Three braces of a folding tripod hinge on this piece, which is fixed at the foot of the stand's post. The post is a steel tube ground to 24.82 mm at its end. The braces are flat bars on edge, 14 mm wide and 4 mm thick with round ends, 120 degrees apart. They turn on 5 mm rivets 31 mm from the post's axis, each with a sprung washer that needs 0.7 mm beside the bar. A brace can pull outward and slightly upward with 950 N. The legs fold down past the piece, and it shows, so it is bright-plated. Yearly need: 20,000.

Three forks round a ring, with a precise bore, suit a zinc die casting. The mould parts at the rivets' plane, and everything but the hole through the ring drafts by 1.5 degrees both ways from there. That hole is drawn straight. Before the mould is made, its core must get 1.5 degrees too, from 23 mm at the bottom to 23.7 mm at the top; reaming then clears all of the taper but that in the lip. The fork slots are open above and below, so they need no slides.

Each slot is 4.7 mm wide, for bar and washer, in a fork 13 mm wide. That leaves cheeks of 4.15 mm, and 950 N on two of them over a 5 mm rivet is only 23 MPa. The collar is as tall as the bars, 14 mm, and the forks' ends are rounded about the rivets.

The bore is reamed to 24.8 mm from above, for a press fit, and stops at a lip 1.5 mm thick with a 23 mm hole. The braces pull the collar up, so the lip bears on the tube's end. A 3 mm pin between two forks secures it.

CAD program (CadQuery, mm):

```python
"""Brace collar."""

from math import radians, tan
import cadquery as cq

THIRDS = (0, 120, 240)
DRAFT = 1.5  # on the die castings
DRILL_POINT = 1 / tan(radians(59))
PIN_D = 3
RIVET_HOLE = 5.1
WAVE_GAP = 0.7
LEG_W, LEG_T, LEG_FORK = 14, 4, 13
LEG_PIVOT_R = 31
BRACE_COLLAR_D = 31
BRACE_PIN_TURN = -60
LOWER_SEAT = 24.8
TUBE_LEAD = 0.4
LIP_D, LIP_T = 23, 1.5  # the shoulder that the post is pressed against


def around(r):
    """The three places at radius r, whose own x points away from the axis."""
    return [cq.Location((0, 0, 0), (0, 0, 1), turn) * cq.Location((r, 0, 0)) for turn in THIRDS]


def tube_seat(d, depth):
    """A reamed seat that enters at z = 0; the tube's chamfered end stops on the drill's cone at that depth."""
    full = depth - TUBE_LEAD * DRILL_POINT
    return (
        cq.Workplane("XZ")
        .polyline([(0, 1), (d / 2, 1), (d / 2, -full), (0, -full - d / 2 * DRILL_POINT)])
        .close()
        .revolve(360, (0, 0), (0, 1))
    )


def spider(ring_d, pivot_r, bar_w, bar_t, fork_w):
    """A cast ring with three forks, drafted both ways from the plane of their pivots."""
    slot = cq.Sketch().rect(3 * bar_w, bar_t + WAVE_GAP).vertices().fillet(1).reset()
    plan = (
        cq.Sketch()
        .circle(ring_d / 2)
        .push(around((pivot_r + bar_w) / 2))
        .rect(pivot_r + bar_w, fork_w)
        .reset()
        .clean()
        .vertices()
        .filter(lambda v: v.Center().Length < pivot_r)
        .fillet(2)
        .reset()
        .push(around(ring_d / 2 + 0.6 + 1.5 * bar_w))
        .face(slot, mode="s")
        .reset()
        .clean()
    )
    ring = (
        cq.Workplane("XY")
        .placeSketch(plan)
        .extrude(bar_w / 2, taper=DRAFT)
        .mirror("XY", union=True)
    )

    # everything beyond the round end of a fork
    beyond = (
        cq.Workplane("XZ")
        .moveTo(pivot_r, bar_w / 2)
        .threePointArc((pivot_r + bar_w / 2, 0), (pivot_r, -bar_w / 2))
        .lineTo(pivot_r, -bar_w)
        .lineTo(pivot_r + 2 * bar_w, -bar_w)
        .lineTo(pivot_r + 2 * bar_w, bar_w)
        .lineTo(pivot_r, bar_w)
        .close()
        .extrude(fork_w, both=True)
    )
    for turn in THIRDS:
        ring = ring.cut(beyond.rotate((0, 0, 0), (0, 0, 1), turn))

    return ring.faces("|Z").edges("%CIRCLE").fillet(0.6)


machined = True

collar = spider(BRACE_COLLAR_D, LEG_PIVOT_R, LEG_W, LEG_T, LEG_FORK)
collar = collar.cut(cq.Workplane("XY").circle(LIP_D / 2).extrude(LEG_W, both=True))
if machined:
    collar = collar.cut(tube_seat(LOWER_SEAT, LEG_W - LIP_T).translate((0, 0, LEG_W / 2)))

    rivet = (
        cq.Workplane("XZ")
        .center(LEG_PIVOT_R, 0)
        .circle(RIVET_HOLE / 2)
        .extrude(LEG_FORK, both=True)
    )
    for turn in THIRDS:
        collar = collar.cut(rivet.rotate((0, 0, 0), (0, 0, 1), turn))

    # fixing pin
    pin = cq.Workplane("YZ").circle(PIN_D / 2).extrude(BRACE_COLLAR_D)
    collar = collar.cut(pin.rotate((0, 0, 0), (0, 0, 1), BRACE_PIN_TURN))

result = collar
```
